We need the pipe connection for a three-way DN65 ball valve. It leads the flow from a body neck to the plant's flange and turns it 22.5°; 1,500 a year. Sizes in mm, measured outward from the floor of the neck's recess, which is Ø128 and 4 deep. An O-ring lies in that floor, between Ø107.75 and Ø114. The neck's Ø182 flange has four 17.5 holes on Ø150, 45° off the plane of the bend, for M16 studs, with nuts behind it.

A sliding seat carrier reaches in, Ø78.7 to 4 and Ø69.7 to 16. Its Ø100 collar stands at −1 and must stop at 0. Its O-ring needs a Ø79 chamber ending at 10.2. Twelve springs, Ø8 on Ø92, 137 N each, rest at 19.

The outer face is EN 1092-1 PN16 DN65, its centre at most 120 out. Passage Ø65. Water, oils, mild chemicals, −10 to 130 °C; 16 bar, tested at 24.

A bent passage with a flange at each end would waste much metal if cut from solid. At 1,500 a year a wax die pays, so I investment cast it in 304, which suits the liquids, and machine the faces, sockets and holes.

The Ø65 bore bends on a radius of 125 inside a Ø82 pipe. The wall is 8.5 mm, and its hoop stress at 24 bar is 2.4 × 65 / 17 = 9 MPa.

A Ø127.9 spigot, 6 long, bottoms in the 4 deep recess. The flanges stay 2 apart, so the studs clamp metal on metal and don't load the O-ring. The same end face stops the carrier's collar. The studs screw into this flange, because their nuts sit behind the neck's.

The joint flange is 19 thick. The spring pockets go 13 into it and leave 6 of metal. Stepped bores of Ø79 and Ø70 take the carrier's O-ring and tail, with a 30° lead-in for the ring.

The outer flange has eight Ø18 holes on Ø145, the first 22.5° off the plane of the bend. EN 1092-1 gives PN16 DN65 eight, and four only by agreement; four holes 45° off that plane would lie 22.5° from the nearest holes of a standard plant flange. Behind the holes nearest the joint flange 39 mm stay free, enough for an M16 nut but not for a bolt's length, so the bolts go in from the plant's side.

CAD program (build123d, mm):

```python
"""Elbow. Its joint flange's face lies on z = 0, and the floor of the neck's recess on z = -6; the pipe rises and bends toward +y.

JOINT_FACE, RECESS_AT, ELBOW_AT, COLLAR_BACK, RING_FLOOR and TAIL_FLOOR count from the ball's centre, 116 before that floor.
"""

import math
from build123d import *

DN = 65
LINE_D, LINE_T, LINE_PCD, LINE_HOLE = 185, 16, 145, 18  # EN 1092-1 PN16 DN65
RAISED_D, RAISED_H = 122, 2
BLEND = 4
JOINT_D = 182
JOINT_FACE = 120
JOINT_GAP = 2
JOINT_PCD, JOINT_M = 150, 16
SPIGOT_D, SPIGOT_L = 128, 6  # each spigot bottoms in its recess, metal on metal, while the flanges stay apart; nuts at 80 N m
RECESS_AT = JOINT_FACE + JOINT_GAP - SPIGOT_L
PILOT_PLAY = 0.1
EDGE_BREAK = 0.5
ELBOW_AT = JOINT_FACE + JOINT_GAP
ELBOW_FLANGE_T, PIPE_D, PIPE_BLEND = 19, 82, 8
ELBOW_LEAD, ELBOW_R, ELBOW_ANGLE, ELBOW_TAIL = 29, 125, 22.5, 23
CARRIER_LIFT = 1
COLLAR_BACK = RECESS_AT - CARRIER_LIFT
STEP_D = 79
TAIL_D = 70
RING_FLOOR, TAIL_FLOOR, RING_LEAD = 126.2, 134, 2
SPRINGS, SPRING_PCD, SPRING_POCKET_D = 12, 92, 8.5
SPRING_FITTED = 20
SPRING_FLOOR = COLLAR_BACK + SPRING_FITTED - ELBOW_AT  # in the elbow
DIE_DRAFT = 2
UP = (Align.CENTER, Align.CENTER, Align.MIN)
CUT = Mode.SUBTRACT


def disc(d, z0, z1, mode=Mode.ADD):
    """A round boss, or with CUT a hole, between two heights."""
    with Locations((0, 0, min(z0, z1))):
        Cylinder(d / 2, abs(z1 - z0), align=UP, mode=mode)


def lean(height, angle=DIE_DRAFT):
    """How far a drafted wall draws in over this height."""
    return height * math.tan(math.radians(angle))


def turned(*corners):
    """Half the section of a round piece, from its corners as (diameter, height)."""
    with BuildSketch(Plane.XZ) as section:
        Polygon(*[(d / 2, z) for d, z in corners], align=None)
    return section.sketch


def circles(builder, d):
    return builder.edges().filter_by(GeomType.CIRCLE).filter_by(lambda e: abs(e.radius - d / 2) < 0.01)


def polar(r, angle):
    return r * math.cos(math.radians(angle)), r * math.sin(math.radians(angle))


def on_circle(pcd, count, start):
    return [Pos(*polar(pcd / 2, start + k * 360 / count)) for k in range(count)]


JOINT_STUDS = on_circle(JOINT_PCD, 4, 45)
LINE_HOLES = on_circle(LINE_PCD, 8, 22.5)  # they straddle the plane of the bend
SPRING_POCKETS = on_circle(SPRING_PCD, SPRINGS, 0)
LINE_FACE = Pos(0, ELBOW_R, ELBOW_LEAD) * Rot(-ELBOW_ANGLE, 0, 0) * Pos(0, -ELBOW_R, ELBOW_TAIL)  # on the elbow


def elbow_pipe(d):
    with BuildPart() as pipe:
        with BuildLine(Plane.YZ) as way:
            lead = Line((0, -SPIGOT_L), (0, ELBOW_LEAD))
            bend = JernArc(lead @ 1, lead % 1, ELBOW_R, -ELBOW_ANGLE)
            Line(bend @ 1, bend @ 1 + (bend % 1) * ELBOW_TAIL)
        with BuildSketch(Plane.XY.offset(-SPIGOT_L)):
            Circle(d / 2)
        sweep(path=way.wire())
    return pipe.part


def carrier_socket():
    """The elbow's bore for the carrier's tail and O-ring, from its mouth inward."""
    corners = [(STEP_D + 2 * lean(RING_LEAD, 30), RECESS_AT), (STEP_D, RECESS_AT + RING_LEAD), (STEP_D, RING_FLOOR), (TAIL_D, RING_FLOOR), (TAIL_D, TAIL_FLOOR)]
    return [(d, z - ELBOW_AT) for d, z in corners]


with BuildPart() as elbow:
    add(elbow_pipe(PIPE_D))
    disc(JOINT_D, 0, ELBOW_FLANGE_T)
    disc(SPIGOT_D - PILOT_PLAY, -SPIGOT_L, 0)
    with Locations(LINE_FACE):
        disc(LINE_D, -RAISED_H - LINE_T, -RAISED_H)
        disc(RAISED_D, -RAISED_H, 0)
    roots = circles(elbow, PIPE_D).sort_by(Axis.Z)
    fillet(roots[0], PIPE_BLEND)
    fillet(roots[-1], BLEND)
    chamfer(circles(elbow, JOINT_D) + circles(elbow, LINE_D) + circles(elbow, SPIGOT_D - PILOT_PLAY).sort_by(Axis.Z)[:1], EDGE_BREAK)
    add(elbow_pipe(DN), mode=CUT)
    revolve(turned((0, -SPIGOT_L), *carrier_socket(), (0, TAIL_FLOOR - ELBOW_AT)), Axis.Z, mode=CUT)
    with Locations(*JOINT_STUDS):
        disc(JOINT_M, 0, ELBOW_FLANGE_T, CUT)
    with Locations(*SPRING_POCKETS):
        disc(SPRING_POCKET_D, -SPIGOT_L, SPRING_FLOOR, CUT)
    with Locations(*[LINE_FACE * hole for hole in LINE_HOLES]):
        disc(LINE_HOLE, -RAISED_H - LINE_T, 0, CUT)
    chamfer(circles(elbow, LINE_HOLE) + [circles(elbow, d).sort_by(lambda e: e.arc_center.Z)[-1] for d in (RAISED_D, DN)], EDGE_BREAK)

result = elbow.part
```
